Design the spacer between a robot's tool flange and a drinks-mixing tool; 20 are needed a year. Both faces have a central recess of 20 mm H7, 6 mm deep in the flange and 4 mm in the tool, and must end up concentric, parallel and 8 mm apart. Four M5 screws pass from the tool into the flange on a 31.5 mm circle, at 45° to a 5 mm pin on the same circle. The pin stands out of the flange and locates the tool's angle. The flange is 55 mm across, but the spacer seats on its raised middle, 40 mm across and 5.5 mm high; the spacer may stand out past that, but shouldn't overhang the 55 mm. The joint carries up to 16.6 N m of tilting and 9.4 N m of twist, and gets splashed and wiped.

Two recesses face each other, so the part needs a spigot on each side. Turning makes both on one axis. They are 19.97 mm across and 3 mm high, shorter than either recess, so the flat faces meet first.

The disc between them is 50 mm across and 8 mm thick. Tilting pulls on a pair of screws 22.3 mm from the other pair: 16.6 / 0.0223 / 2 = 370 N each, little for an M5, and 6061 aluminium is ample under it.

The four screw holes are 5.5 mm. The pin's hole is 5.2 mm, because the pin has to fit flange and tool; a third close hole would only fight them.

CAD program (FreeCAD, mm):

```python
"""Tool adapter."""

import math
import FreeCAD as App
import Part
from FreeCAD import Vector

CLEAR = {3: 3.4, 4: 4.5, 5: 5.5, 6: 6.6, 8: 9, 10: 11}
LEAD = 0.5  # lead-in chamfer of the spigots


def ring(pcd, count, start=0.0):
    """The places of a bolt circle."""
    turns = [math.radians(start + 360 * k / count) for k in range(count)]
    return [(pcd / 2 * math.cos(t), pcd / 2 * math.sin(t)) for t in turns]


ISO_RECESS = 20
ISO_PCD = 31.5
ISO_PIN = 5
ADAPTER_D, ADAPTER_T, ADAPTER_NOSE = 50, 8, 3


def spun(points):
    """A profile of (r, z) revolved about z."""
    corners = [Vector(x, 0, z) for x, z in points]
    face = Part.Face(Part.makePolygon(corners + corners[:1]))
    return face.revolve(Vector(0, 0, 0), Vector(0, 0, 1), 360)


def drilled(d, spots):
    """Through holes in the flange."""
    return [Part.makeCylinder(d / 2, ADAPTER_T + 1, Vector(x, y, -0.5)) for x, y in spots]


nose, r = ISO_RECESS / 2 - 0.015, ADAPTER_D / 2
low, high = -ADAPTER_NOSE, ADAPTER_T + ADAPTER_NOSE

adapter = spun([
    (0, low), (nose - LEAD, low), (nose, low + LEAD), (nose, 0), (r, 0),
    (r, ADAPTER_T), (nose, ADAPTER_T), (nose, high - LEAD), (nose - LEAD, high), (0, high),
])
tool_screws = drilled(CLEAR[5], ring(ISO_PCD, 4, 45))
pin_hole = drilled(ISO_PIN + 0.2, [(ISO_PCD / 2, 0)])

result = adapter.cut(tool_screws + pin_hole)
Part.show(result)
```
